This plate joins the lift's column to the four posts that level the cassette platform. Take x right and y back from the column's axis, z up from its top end.

The column is a tube, 48.3 mm outside and 28.3 inside, with six M3 threads on a 38 mm circle, one of them at the rear. The posts stand at x ±48.5, y −53.5 and 43.5. Each has an M6 × 0.5 stub that screws down into the plate, 2.9 mm deep at mid-setting and ±0.5 mm for levelling. A washer drawn up against the plate's underside locks it.

A switch bracket passes over the plate at z 5, and its switch hangs beyond x −56. With the loading cradle swung out, 40 N acts at y −180 and 27 N at y −175. The platform must hold level within 0.3 mm over 200. Cleanroom air, 300 a year.

What matters here is a stiff, flat link between a narrow column and widely spaced posts, in 5 mm of height. I mill it from mild steel plate in two set-ups, so that both faces are flat and parallel, and have it nickel-plated 0.01 mm thick against rust. The posts' threads are gauged after plating.

The plate is 108 mm square and leaves 5.5 mm from each post's centre to the edges. It is 3.5 mm thick. At its lowest setting a post's stub reaches 3.4 mm down, so the locking washer still bears on the plate and not on the stub. At mid-setting, 1.5 mm is left under the switch bracket.

With the cradle out, the front pair of posts presses with (40 × 223.5 + 27 × 218.5) / 97 = 153 N. On the column's 48 mm width alone, 29 mm away, the stress is 153 × 29 / (48 × 3.5² / 6) = 45 MPa, which is low even for 6061-T6 aluminium.

In that alloy, though, the plate is strong enough but not stiff enough to hold the platform level with the cradle out. Take a strip 48 mm wide from the column's edge to each post, 48 mm long in front and 41 mm behind; 3EI is 3 × 69 000 × 48 × 3.5³ / 12 = 35.5 million N·mm². Each front post sinks by 76.5 × 48³ / 35.5 million = 0.24 mm. Each rear post is pulled up with (153 − 67) / 2 = 43 N and rises by 0.08 mm. That tips the platform by about 0.32 × 200 / 97 = 0.66 mm over 200, where 0.3 is allowed. Aluminium would have to be 4.6 mm thick, which leaves 0.4 mm under the switch bracket at mid-setting, and levelling can take 0.5. So the plate is steel: at 205 GPa it tips the platform by 0.66 × 69 / 205 = 0.22 mm. It weighs 315 g, 207 more than in aluminium, and the lift carries that too.

Six countersunk M3 screws hold it to the column.

The model, in FreeCAD:

```python
"""Head plate."""

import math

import FreeCAD as App
import Part
from FreeCAD import Vector

SIDES = (-1, 1)
CLEAR = {2: 2.2, 2.5: 2.9, 3: 3.4, 4: 4.5, 5: 5.5, 6: 6.6, 8: 9}
FLAT_HEAD = 2.24
COLUMN_CIRCLE = 38
HEAD_T = 3.5  # nickel-plated steel; aluminium this thin lets the platform tip
HEAD_HALF = 54
HEAD_Y = (-59, 49)
JACK_D = 6
POSTS = [(s * 48.5, y) for s in SIDES for y in (-53.5, 43.5)]


def level(points, z):
    return [Vector(x, y, z) for x, y in points]


def circle(diameter, count, z, start=90):
    angles = [math.radians(start + i * 360 / count) for i in range(count)]
    return [Vector(diameter / 2 * math.cos(a), diameter / 2 * math.sin(a), z) for a in angles]


def drilled(points, diameter, depth):
    return [Part.makeCylinder(diameter / 2, depth, p - Vector(0, 0, depth)) for p in points]


def countersunk(points, thread, through):
    radius = FLAT_HEAD * thread / 2
    heads = [Part.makeCone(1, radius + 1, radius, p + Vector(0, 0, 1 - radius)) for p in points]
    return drilled(points, CLEAR[thread], through) + heads


plate = Part.makeBox(2 * HEAD_HALF, HEAD_Y[1] - HEAD_Y[0], HEAD_T, Vector(-HEAD_HALF, HEAD_Y[0], 0))
plate = plate.makeFillet(1, [e for e in plate.Edges if e.BoundBox.ZLength > HEAD_T / 2])
plate = plate.cut(countersunk(circle(COLUMN_CIRCLE, 6, HEAD_T), 3, HEAD_T))
plate = plate.cut(drilled(level(POSTS, HEAD_T), JACK_D, HEAD_T))

result = plate.removeSplitter()
Part.show(result)
```
